A 28 mm copper conductor has to pass through earthed steel in a 10 kV, 1000 A disconnector. Design the insulating body that holds it.

- Datum: the seat, on a 4 mm plate with a 77 mm hole and two M8 clearance holes 49 mm either side of the axis.
- A second earthed sheet lies 50 mm below the seat, with a 90 mm hole.
- The conductor's top face is 130 mm above the seat and carries a live tongue 30 mm wide. Its flattened lower end runs from 212 to 293 mm below; a bar is bolted there.
- Withstand 42 kV for a minute and 75 kV impulse; keep 120 mm of air from live to earthed metal.
- At 51 kA peak: 2.6 N/mm sideways along the conductor, plus 0.9 kN from the bar, 265 mm below the seat.
- Indoors, up to 40 °C.
- 1200 a year.

Epoxy, gelled under pressure round the conductor and two brass M8 inserts, insulates and holds in one piece. At 1200 a year a mould pays.

The body is 75 mm across and passes both holes. At the flange the fault loads add up to about 350 N m: 350 000 / (π x 75³ / 32) = 8.5 MPa, with the copper counted as resin.

The 120 mm flange is bolted from below. A bolt head on top of it would stand about 111 mm from the live tongue, short of the 120 asked. Bosses 24 mm high cover the 20 mm inserts, and 28 mm of resin lies between an insert and the conductor.

Below, the resin runs to 208 mm under the seat, so that bare copper starts some 156 mm beyond the second sheet. On top it stops 1 mm short of the copper, and the tongue bears on metal only.

CAD program (build123d, mm):

```python
"""Bushing. Origin: on its axis, 50 below the seat and level with the second sheet; z runs up toward the tongue."""

from math import atan2, degrees, dist
from build123d import *

def heading(a, b):
    return degrees(atan2(b[1] - a[1], b[0] - a[0]))


def both(*values):
    return [side * v for v in values for side in SIDES]


SIDES = (-1, 1)
POST_H, POST_D, PROUD = 130, 75, 1  # the metal stands proud, so that bars and lugs don't bear on the resin
INSERTS = {5: (10, 20, 8), 8: (14, 20, 14), 10: (17, 28, 21), 12: (22, 35, 26)}  # thread: outer diameter, length, depth of thread
INSERT_R = 2  # rounds an insert's inner end, where the field is strongest
FRAME_H = 50
POST_TOP = FRAME_H + POST_H
BUSHING_END, BUSHING_FLANGE_D, BUSHING_FLANGE_T, BUSHING_BOLT_X = -158, 120, 14, 49
BUSHING_BOSS_W, BUSHING_BOSS_H = 21, 24  # bolted from below into inserts, so that no earthed head stands near the tongue
STEM_D = 28
TAB_END = -243
CUT = Mode.SUBTRACT


def at_z(z):
    """Sketch plane for (x, y)."""
    return Plane.XY.offset(z)


def onward(plane):
    """Features run from their plane along the positive axis."""
    return Vector(*map(abs, plane.z_dir))


def outline(plane, corners):
    """A closed outline through corners (u, v), or (u, v, radius) where they are rounded; a negative radius is a chamfer."""
    with BuildSketch(plane) as sketch:
        Polygon(*[c[:2] for c in corners], align=None)
        for corner in corners:
            if len(corner) == 3:
                (fillet if corner[2] > 0 else chamfer)(sketch.vertices().sort_by_distance((*corner[:2], 0))[0], abs(corner[2]))
    return sketch.sketch


def turned(profile, mode=Mode.ADD):
    """A profile in (radius, z) turned about the z axis."""
    revolve(outline(Plane.XZ, profile), Axis.Z, mode=mode)


def sink(profile, points, out):
    """Cuts a turned profile, whose mouth lies at z = 0, into a face at each point."""
    with BuildPart(mode=Mode.PRIVATE) as room:
        turned(profile)
    add([Plane(point, z_dir=out) * room.part for point in points], mode=CUT)


def arms(plane, points, wide, t, mode=Mode.ADD):
    """A flat bar of one width along the points, round at each of them; its ends form the bosses."""
    with BuildSketch(plane) as sketch:
        for a, b in zip(points, points[1:]):
            with Locations(((a[0] + b[0]) / 2, (a[1] + b[1]) / 2)):
                SlotCenterToCenter(dist(a, b), wide, rotation=heading(a, b))
    extrude(sketch.sketch, t, dir=onward(plane), mode=mode)


def insert_profile(d):
    """A cast-in insert: its mouth at z = 0, waisted so that the resin holds it."""
    r, length = INSERTS[d][0] / 2, INSERTS[d][1]
    return [(0, 0), (r, 0), (r, -10), (r - 1.5, -10), (r - 1.5, -16), (r, -16), (r, -length, INSERT_R), (0, -length)]


def insert_rooms(d, points, out):
    sink(insert_profile(d), points, out)


def stem_profile():
    """A bushing's conductor, waisted so that the resin holds it."""
    r = STEM_D / 2
    return [(0, TAB_END), (r, TAB_END), (r, 130), (r - 1.5, 130), (r - 1.5, 145), (r, 145), (r, POST_TOP), (0, POST_TOP)]


BUSHING_INSERTS = [(x, 0, FRAME_H) for x in both(BUSHING_BOLT_X)]

r, rim, top, end = POST_D / 2, BUSHING_FLANGE_D / 2, FRAME_H + BUSHING_FLANGE_T, POST_TOP - PROUD
with BuildPart() as bushing:
    turned([(0, BUSHING_END), (r, BUSHING_END, 2), (r, FRAME_H), (rim, FRAME_H), (rim, top), (r, top, 2), (r, end, 2), (0, end)])
    arms(at_z(FRAME_H), [at[:2] for at in BUSHING_INSERTS], BUSHING_BOSS_W, BUSHING_BOSS_H)
    turned(stem_profile(), CUT)
    insert_rooms(8, BUSHING_INSERTS, (0, 0, -1))

result = bushing.part
```
